- Wire looms cross the middle of a rover's electronics tray; this part carries them above the units.
- Datum: centre of the tray's top face, x across the rover.
- Two posts with M4 threads stand at x = −135 and +81 mm, y = 0. Their tops are 60 mm up.
- Looms are tied on anywhere from x = −155 to +155 mm, above and below.
- Contactors close to its line reach 50 mm up with their studs; the deck is 88 mm up.
- Load: a loom of 0.3 kg, tripled for shocks, is 9 N at the far tie.
- The wires must not chafe as the rover shakes.
- 40 a year, in a dry bay.

A flat strip is enough: something narrow that a cable tie goes round at any point. It is 340 mm long, 15 mm past the last tie at each end, and 10 mm wide with rounded corners. Two 4.5 mm holes match the posts.

The posts aren't symmetric, so the longer end overhangs by 89 mm. The last tie there is 74 mm from its post: 9 N × 74 mm = 0.67 N m, or 81 MPa where the screw hole leaves 5.5 by 3.04 mm with rounded outer edges, against about 190 MPa at yield for 5052-H32. It carries the looms, but a hard pull by hand at the end would bend it. Top at 63 mm, it leaves 25 mm under the deck for the looms.

Laser cutting leaves sharp edges, and powder coat draws thin over them, so coating alone won't keep the wires from chafing. The strip's outer edges, top and bottom, are therefore rounded to 0.5 mm all the way round before it is powder coated.

CAD program (build123d, mm):

```python
"""Lacing bar. Its underside, which lies on the posts, is z = 0: 60 mm above the tray's top face."""

from build123d import *

SHEET = 3.04
CLEAR = {3: 3.4, 4: 4.5, 5: 5.5, 6: 6.6, 8: 9, 10: 11}  # ISO 273, medium
LACING_L = 340
LACING_W = 10
LACING_EDGE = 0.5  # rounded before powder coating, so that the wires don't chafe
LACING_POSTS = [(-135, 0), (81, 0)]


def pad(width, height, radius, plane=Plane.XY, at=(0, 0), grow=0):
    """A rectangle with round corners, larger all round by grow."""
    with BuildSketch(plane) as shape:
        with Locations(at):
            RectangleRounded(width + 2 * grow, height + 2 * grow, radius + grow)
    return shape.sketch


with BuildPart() as bar:
    extrude(pad(LACING_L, LACING_W, 3), SHEET)
    fillet(bar.edges().filter_by(Plane.XY), LACING_EDGE)
    with Locations(*LACING_POSTS):
        Hole(CLEAR[4] / 2)

result = bar.part
```
